- This is the turning output of a robot joint: it takes torque from three planet gears and drives the link.
- Datum: link face, rearwards positive.
- Link: pilot 115 (0/-0.03); 16 M5, 9 deep, and two 5 mm dowels on 100.
- Crossed roller bearing: bore 110, from 6 to 14. A retainer behind it clamps the inner ring with eight M3 on 100, midway between M5s.
- Planet pins: three, 12 mm, on a 72 circle. Each bears 4.2 kN at 23.5. The planets start at 16.5 and have recesses 31 across and 3 deep; a 1.2 washer lies on each recess's floor.
- Sun's ball bearing: 42 outside, from 9 to 16.
- Cable tube: 24 outside, with a 35 flange in front held by four M2.5 on 28.
- Link load 6 kN radial, 5.4 kN axial; 450 N·m peak.
- Greased inside; 400 a year.

Pins that overhang want a stiff root, so I use C45, bought quenched and tempered, and bring the metal up to the planets. Three spokes, 19 wide, end in bosses that stand at 18.2, inside the planets' recesses. That leaves the washer 0.1 of play and cuts each pin's overhang to 5.3. The pins are pressed 11.2 deep to a floor; an 8 mm hole behind each lets them be driven out.

Both bearing seats are turned in one chucking so that the sun runs true to the output. The large one is 109.98, a sliding fit, because the thin ring is clamped. Its wall stops at 13.7, below the ring's rear face, so the retainer bears on the ring alone.

A front recess, 87 across and 5.5 deep, and milled pockets between the spokes save weight. They leave a web of 2 that keeps the grease in, once a bonded ring in the recess covers the pins' holes. The spokes run into hub and rim with 10 mm fillets.

CAD program (FreeCAD, mm):

```python
"""Output carrier."""

import math
import FreeCAD as App
import Part
from FreeCAD import Vector

SLIP = 0.04  # a pilot's or a bonded seat's play
TIGHT = 0.01  # a bearing's seat in steel, N7
NIP = 0.15  # gap under a bearing's clamp, so that its screws squeeze the ring
EDGE = 0.3
LEAD = 0.5  # lead-in of seats and spigots
PITCH = {2: 0.4, 2.5: 0.45, 3: 0.5, 4: 0.7, 5: 0.8}
OUTPUT_D = 115 - 0.02  # link's pilot 115, 0/-0.03
MOUNT_DEPTH = 9  # of all M5 threads


def around(diameter, angles):
    """Points on a circle about the axis."""
    return [(diameter / 2 * math.cos(math.radians(a)), diameter / 2 * math.sin(math.radians(a))) for a in angles]


def spaced(count, first=0):
    return [first + 360 / count * k for k in range(count)]


LINK_PCD = 100
LINK_MOUNTS = around(LINK_PCD, spaced(16))
LINK_DOWELS = around(LINK_PCD, spaced(2, 33.5))
LINK_DOWEL_D, LINK_DOWEL_DEPTH = 5, 5
TUBE_SCREWS = around(28, spaced(4))
ROLLER = (110, 126, 8)
SUN_BEARING = (30, 42, 7)
NEEDLE = (12, 16, 8)
ROLLER_Z = 6
ROLLER_TOP = ROLLER_Z + ROLLER[2]
MODULE = 1
SUN_TEETH, PLANET_TEETH = 32, 40
PLANET_PCD = MODULE * (SUN_TEETH + PLANET_TEETH)
SECOND_ANGLES = spaced(3)
SECOND_Z, SECOND_FACE = 16.5, 14  # 2.1 kN a mesh at 450 N m: 430 MPa at a planet's root, 1210 on the sun's flank
RECESS_D, RECESS_Z = 87, 5.5
WEB_TOP = RECESS_Z + 2
RIM_TOP, RIM_WALL_D = 12, 106
RIM_WALL_TOP = ROLLER_TOP - 2 * NIP  # ends below the inner ring, so that the retainer bears on that ring alone
ROLLER_SEAT_D = ROLLER[0] - 0.02  # g5: a thin crossed roller bearing is clamped, not pressed
SPOKE_W, SPOKE_FILLET, SPOKE_HUB_D, POCKET_D = 19, 10, 47, 92
SPOKE_TOP = SECOND_Z - 0.5
PLANET_RECESS = (SECOND_FACE - NEEDLE[2]) / 2
WASHER = (12, 18, 1.2)  # DIN 988
END_PLAY = 0.1
PIN_BOSS_TOP = SECOND_Z + PLANET_RECESS - END_PLAY - WASHER[2]  # the bosses reach into the planets' recesses
SUN_BEARING_Z = 9
TUBE_D = 24
RETAINER_SCREWS, RETAINER_THREAD = around(LINK_PCD, spaced(8, 11.25)), 6
OUTPUT_CARRIER = [
    (RECESS_D, 0, LEAD), (OUTPUT_D, 0, LEAD), (OUTPUT_D, ROLLER_Z, EDGE), (ROLLER_SEAT_D, ROLLER_Z), (ROLLER_SEAT_D, RIM_WALL_TOP, LEAD),
    (POCKET_D, RIM_WALL_TOP), (POCKET_D, PIN_BOSS_TOP), (PLANET_PCD - SPOKE_W - 1, PIN_BOSS_TOP), (PLANET_PCD - SPOKE_W - 1, SPOKE_TOP),
    (SUN_BEARING[1] - TIGHT, SPOKE_TOP, LEAD), (SUN_BEARING[1] - TIGHT, SUN_BEARING_Z), (39, SUN_BEARING_Z), (39, SUN_BEARING_Z - 0.5),
    (TUBE_D + SLIP, SUN_BEARING_Z - 0.5), (TUBE_D + SLIP, RECESS_Z, EDGE), (RECESS_D, RECESS_Z)]
PIN_SEAT_D, KNOCK_OUT_D = NEEDLE[0] - 0.03, 8  # the seat is bored S7
PIN_Z = RECESS_Z + 1.5


def corners(profile):
    """A profile's corners in the XZ plane, with its chamfers cut."""
    points, out = [Vector(p[0] / 2, 0, p[1]) for p in profile], []
    for k, corner in enumerate(profile):
        here, beside = points[k], (points[k - 1], points[(k + 1) % len(points)])
        out += [here + (p - here).normalize() * corner[2] for p in beside] if len(corner) > 2 else [here]
    return out


def half_section(profile):
    points = corners(profile)
    return Part.Face(Part.makePolygon(points + points[:1]))


def drilled_depth(size, depth):
    return depth + 1.6 * PITCH[size]


def plain_holes(points, z, diameter, depth, front=False):
    """Holes that enter at height z from the rear, or from the front."""
    direction = Vector(0, 0, 1 if front else -1)
    return [Part.makeCylinder(diameter / 2, depth, Vector(x, y, z), direction) for x, y in points]


def tapped_holes(points, z, size, depth, front=False):
    return (plain_holes(points, z, size, depth, front)
            + plain_holes(points, z, size - PITCH[size], drilled_depth(size, depth), front))


def radial_slots(inner, outer, width, angles):
    """Round-ended bars between two radii."""
    r = width / 2
    outline = Part.Wire([
        Part.LineSegment(Vector(inner, -r, 0), Vector(outer, -r, 0)).toShape(),
        Part.Arc(Vector(outer, -r, 0), Vector(outer + r, 0, 0), Vector(outer, r, 0)).toShape(),
        Part.LineSegment(Vector(outer, r, 0), Vector(inner, r, 0)).toShape(),
        Part.Arc(Vector(inner, r, 0), Vector(inner - r, 0, 0), Vector(inner, -r, 0)).toShape()])
    bar = Part.Face(outline).extrude(Vector(0, 0, PIN_BOSS_TOP))
    return [bar.rotated(Vector(0, 0, 0), Vector(0, 0, 1), angle) for angle in angles]


def on_circle(solid, *diameters):
    """A pocket's upright edges that lie on these circles."""
    found = []
    for e in solid.Edges:
        if isinstance(e.Curve, Part.Line):
            c = e.CenterOfMass
            if any(abs(2 * math.hypot(c.x, c.y) - d) < 1e-3 for d in diameters):
                found.append(e)
    return found


def spoke_pocket(floor, diameter, spoke_end, *filleted):
    """A pocket about the hub and the spokes, with its corners on the filleted circles rounded."""
    pocket = Part.makeCylinder(diameter / 2, PIN_BOSS_TOP)
    pocket = pocket.cut(Part.makeCylinder(SPOKE_HUB_D / 2, PIN_BOSS_TOP))
    for bar in radial_slots(0, spoke_end, SPOKE_W, SECOND_ANGLES):
        pocket = pocket.cut(bar)
    solids = [s.makeFillet(SPOKE_FILLET, on_circle(s, *filleted)) for s in pocket.Solids]
    return [s.translated(Vector(0, 0, floor)) for s in solids]


def carrier_pockets():
    """The output carrier's pockets from the rear; they leave three spokes with bosses for the pins."""
    above_spokes = Part.makeCylinder(RIM_WALL_D / 2, PIN_BOSS_TOP, Vector(0, 0, SPOKE_TOP))
    for x, y in around(PLANET_PCD, SECOND_ANGLES):
        above_spokes = above_spokes.cut(Part.makeCylinder(SPOKE_W / 2, PIN_BOSS_TOP, Vector(x, y, SPOKE_TOP)))
    above_rim = spoke_pocket(RIM_TOP, RIM_WALL_D, PLANET_PCD / 2, SPOKE_HUB_D)
    between = spoke_pocket(WEB_TOP, POCKET_D, POCKET_D / 2, SPOKE_HUB_D, POCKET_D)
    return [above_spokes] + above_rim + between


carrier = half_section(OUTPUT_CARRIER).revolve(Vector(0, 0, 0), Vector(0, 0, 1), 360)
for pocket in carrier_pockets():
    carrier = carrier.cut(pocket)

pins = around(PLANET_PCD, SECOND_ANGLES)
carrier = carrier.cut(plain_holes(pins, PIN_BOSS_TOP, PIN_SEAT_D, PIN_BOSS_TOP - PIN_Z))
carrier = carrier.cut(plain_holes(pins, PIN_BOSS_TOP, KNOCK_OUT_D, PIN_BOSS_TOP))
carrier = carrier.cut([
    Part.makeCone(PIN_SEAT_D / 2, PIN_SEAT_D / 2 + EDGE, EDGE, Vector(x, y, PIN_BOSS_TOP - EDGE)) for x, y in pins])

carrier = carrier.cut(tapped_holes(RETAINER_SCREWS, RIM_TOP, 3, RETAINER_THREAD))
carrier = carrier.cut(tapped_holes(LINK_MOUNTS, 0, 5, MOUNT_DEPTH, front=True))
carrier = carrier.cut(plain_holes(LINK_DOWELS, 0, LINK_DOWEL_D, LINK_DOWEL_DEPTH + 0.5, front=True))
carrier = carrier.cut(plain_holes(TUBE_SCREWS, RECESS_Z, 2.5, SUN_BEARING_Z - RECESS_Z, front=True))

result = carrier
Part.show(result)
```
